- Job: lifts one corner of a 78 g indoor quadcopter. Turns clockwise seen from above, pushing air down.
- Datum: the motor's front face. A plain 1 mm steel shaft stands 5.5 mm out of it.
- A fixed cap round the motor, 10.3 mm across, rises 0.8 mm above the face.
- It runs inside a guard ring with a 56 mm bore.
- Speed and torque: 30,000 rpm and 0.9 mN m in hover, 36,000 rpm and 1.4 mN m at most. Lift needed: 20 g in hover, 28 g at most.
- It hits curtains and furniture now and then, and must come off for a motor change.
- Dry rooms.
- Two per craft, 400,000 a year.

Blades that meet furniture should bend and spring back, so this is moulded polypropylene, hub and two blades in one shot.

The blades reach 22.5 mm, which leaves 5.5 mm to the ring. Their angle falls from 26° near the hub to 13° near the tip, because the tip moves faster. They are 0.75 mm thick, thinned to 0.3 at both edges. At 36,000 rpm a blade of 0.075 g, centred 12.4 mm out, pulls with 13 N; on 3.6 mm² of root that is under 4 MPa. The blade rises outward, so this pull acts about 0.87 mm above the middle of the root and bends the blade down with 11 N mm; its 14 g of lift, 11 mm from the root, takes back 1.5. On a section modulus of 0.49 mm³ that adds some 20 MPa if the blade stays stiff, 24 in all; in truth it flattens as it bends, which eases the root. Polypropylene yields at about 30 MPa, so the root holds, but without much to spare.

The 0.97 mm bore grips the shaft over 3.9 mm. At about 23 MPa and a friction of 0.2 it holds some 28 mN m when new, twenty times the need, so it can relax a good deal. A step in the bore meets the shaft's end and sets the hub 0.5 mm above the cap. A 0.6 mm vent lets air out while pressing. The hub is cored from below so that it has no thick lump to sink.

The model, in FreeCAD:

```python
"""Propeller CW. Up is +z; the motor's front face lies at z = 22.7 (MOTOR_TOP)."""

import math
import FreeCAD as App
import Part
from FreeCAD import Vector

MOTOR_TOP = 22.7
SHAFT_D = 1
SHAFT_OUT = 5.5
BORE_PRESS, VENT_D = 0.03, 0.6  # the propeller's interference on the shaft, held to 0.01 by a ground core pin; the vent above it
HUB_D, HUB_Z, HUB_DOME_Z, HUB_TOP = 7.7, 24, 27.3, 30.9
BLADE = [  # radius; leading edge across and high; trailing edge across and high
    (2.6, -1.7, 27.1, 2, 24.7), (6.5, -2.1, 27.6, 3.9, 24.7), (10.5, -2.1, 27.9, 5.4, 25.1),
    (14.5, -1.8, 27.9, 5.4, 25.8), (18.5, -1.2, 27.8, 4.1, 26.5), (21.5, -0.6, 27.65, 2.6, 26.9), (22.4, -0.1, 27.55, 1.7, 27.05)]
BLADE_T, BLADE_EDGE, BLADE_BEVEL, CAMBER = 0.75, 0.3, 0.1, 0.05


def turned(points):
    """A profile (radius, z) turned about an upright line."""
    outline = Part.makePolygon([Vector(r, 0, z) for r, z in points + points[:1]])
    return Part.Face(outline).revolve(Vector(0, 0, 0), Vector(0, 0, 1), 360)


def blade_section(r, y0, z0, y1, z1, hand):
    """A cambered plate, bevelled over a tenth of its chord to a narrow land at each edge."""
    steep = math.hypot(1, (z1 - z0) / (y1 - y0))

    def side(way):
        stations = ((0, BLADE_EDGE), (BLADE_BEVEL, BLADE_T), (0.5, BLADE_T), (1 - BLADE_BEVEL, BLADE_T), (1, BLADE_EDGE))
        return [Vector(r, hand * (y0 + s * (y1 - y0)), z0 + s * (z1 - z0) + 4 * CAMBER * (y1 - y0) * s * (1 - s) + way * steep * t / 2) for s, t in stations]

    a, b = side(1), side(-1)[::-1]
    curves = [
        Part.LineSegment(a[0], a[1]), Part.Arc(a[1], a[2], a[3]), Part.LineSegment(a[3], a[4]),
        Part.LineSegment(a[4], b[0]),
        Part.LineSegment(b[0], b[1]), Part.Arc(b[1], b[2], b[3]), Part.LineSegment(b[3], b[4]),
        Part.LineSegment(b[4], a[0])]
    return Part.Wire([c.toShape() for c in curves])


hand = 1

r, bore, dome = HUB_D / 2, (SHAFT_D - BORE_PRESS) / 2, HUB_TOP - HUB_DOME_Z

# the dome's arc leaves the hub's side upright and ends at the flat top
half = math.atan2(r - 1, dome)
dome_r = math.hypot(r - 1, dome) / (2 * math.sin(half))
dome_mid = Vector(r - dome_r * (1 - math.cos(half)), 0, HUB_DOME_Z + dome_r * math.sin(half))

points = [(1, HUB_TOP), (0, HUB_TOP), (0, HUB_Z), (r - 0.25, HUB_Z), (r, HUB_Z + 0.3), (r, HUB_DOME_Z)]
sides = Part.makePolygon([Vector(x, 0, z) for x, z in points])
arc = Part.Arc(Vector(r, 0, HUB_DOME_Z), dome_mid, Vector(1, 0, HUB_TOP)).toShape()
prop = Part.Face(Part.Wire(sides.Edges + [arc])).revolve(Vector(0, 0, 0), Vector(0, 0, 1), 360)

blade = Part.makeLoft([blade_section(*row, hand) for row in BLADE], True, False, False, 8)
prop = prop.multiFuse([blade, blade.rotated(Vector(0, 0, 0), Vector(0, 0, 1), 180)])

prop = prop.cut(turned([(1.4, HUB_Z - 1), (r - 0.85, HUB_Z - 1), (r - 0.95, HUB_DOME_Z + 0.2), (1.9, HUB_TOP - dome / 2.4), (1.5, HUB_TOP - dome / 2.4)]))
prop = prop.cut(turned([(0, HUB_Z), (bore + 0.25, HUB_Z), (bore, HUB_Z + 0.3), (bore, MOTOR_TOP + SHAFT_OUT), (VENT_D / 2, MOTOR_TOP + SHAFT_OUT), (VENT_D / 2, HUB_TOP), (0, HUB_TOP)]))

result = prop
Part.show(result)
```
